The first joint of a robot arm stands on this piece, which bolts it to the vehicle's roof. Heights are from the roof, angles about the joint's vertical axis.

- Roof: four M10 threads on a 170 mm circle at 45°, and a 6 mm dowel on the same circle at 90°.
- The joint ends in a spigot 134.9 mm across, which enters 11.5 mm from above. Its shoulder rests at 60 mm.
- At 54.5 mm the spigot has 20 radial M4 threads, evenly spaced from 9°, and a 4 mm pin at 0° that stands out 4 mm.
- A rubber band, 11 mm wide and 2 mm thick, must cover the screw heads.
- A plug and a cable loop inside reach 55 mm from the axis.
- Load: 450 N m of tilt and 450 N m of twist.
- Wiped daily. 100 needed yearly.

All the main faces are round about one axis, so I turn the foot from thick-walled 6061-T6 tube. The tube's bore, opened to 127 mm, clears the cable loop and saves cutting out a solid core.

The top is a 135 mm socket, 12 mm deep. Twenty countersunk holes take the radial screws, and a slot lets the pin in from above and sets the joint's angle. A rebate 1.2 mm deep seats the band over the heads.

Below, the wall spreads as a cone to a base 190 mm across and 14 mm thick. Eight milled pockets cut into the cone. Four of them give the M10 heads a flat seat and room for a key, and the metal between the pockets stays as ribs.

Tilt puts 450 / (2 × 0.085) = 2.6 kN on a bolt when the arm points straight away from it. The wall round the socket sees about 5 MPa before the holes are counted, so stiffness rather than strength sets the sections.

The model, in CadQuery:

```python
"""Foot."""

import cadquery as cq

SLIP = 0.02
LEAD = 0.5  # lead-in chamfer
CLEARANCE = {4: 4.5, 10: 11}
SUNK = 0.2  # countersunk heads lie this far under the face
DOWEL = 6
CLOCK_PIN = (4, 10)
BAND_SUNK = 1.2

# The large joint; round sizes are radii
r = 76  # shell
wall = 5
band = 11  # width of the band, and length of the spigot under it
thread, count = 4, 20  # radial screws
neck = r - 1  # the branch
socket = r - wall - 3.5
seat = neck - BAND_SUNK

FOOT_R, FOOT_HEIGHT, FOOT_FLANGE, FOOT_BOLTS, FOOT_POCKET = 95, 60, 14, 85, 15

top = FOOT_HEIGHT
inner = socket - 4

# Turned body with the socket and the band's rebate
foot = (
    cq.Workplane("XZ")
    .polyline([
        (inner, LEAD),
        (inner + LEAD, 0),
        (FOOT_R - LEAD, 0),
        (FOOT_R, LEAD),
        (FOOT_R, FOOT_FLANGE),
        (neck, top - band - 1),
        (neck, top - band),
        (seat, top - band),
        (seat, top),
        (socket + LEAD, top),
        (socket, top - LEAD),
        (socket, top - band - 1),
        (inner, top - band - 1),
    ])
    .close()
    .revolve(360, (0, 0, 0), (0, 1, 0))
)

# Pockets over the flange
pockets = (
    cq.Workplane("XY", origin=(0, 0, FOOT_FLANGE))
    .polarArray(neck + 0.5 + FOOT_POCKET, 0, 360, 8)
    .circle(FOOT_POCKET)
    .extrude(top)
)
foot = foot.cut(pockets)

# Half the width of the pin's slot in the socket, and its depth
half, deep = CLOCK_PIN[0] / 2 + SLIP, band / 2 + CLOCK_PIN[0] / 2 + 0.5
slot = cq.Workplane("XY", origin=(socket - 1, 0, top - deep)).box(
    r - socket + 1, 2 * half, deep + 1, centered=(False, True, False)
)
foot = foot.cut(slot)

# Countersunk radial screw holes
hole_r = CLEARANCE[thread] / 2
mouth = (2.24 * thread + 2 * SUNK) / 2
depth = seat - socket + 0.5
above = 0.3
screw = (
    cq.Workplane("XY")
    .polyline([
        (above, 0),
        (above, mouth + above),
        (hole_r - mouth, hole_r),
        (-depth, hole_r),
        (-depth, 0),
    ])
    .close()
    .revolve(360, (0, 0, 0), (1, 0, 0))
    .val()
)
screws = (
    cq.Workplane("XY", origin=(0, 0, top - band / 2))
    .polarArray(seat, 180 / count, 360, count)
    .eachpoint(lambda place: screw.moved(place), True)
)
foot = foot.cut(screws)

# Foot bolts and dowel
bolts = (
    cq.Workplane("XY")
    .polarArray(FOOT_BOLTS, 45, 360, 4)
    .circle(CLEARANCE[10] / 2)
    .extrude(FOOT_FLANGE)
)
dowel = (
    cq.Workplane("XY")
    .center(0, FOOT_BOLTS)
    .circle((DOWEL + 0.1) / 2)
    .extrude(FOOT_FLANGE)
)
foot = foot.cut(bolts).cut(dowel)

result = foot
```
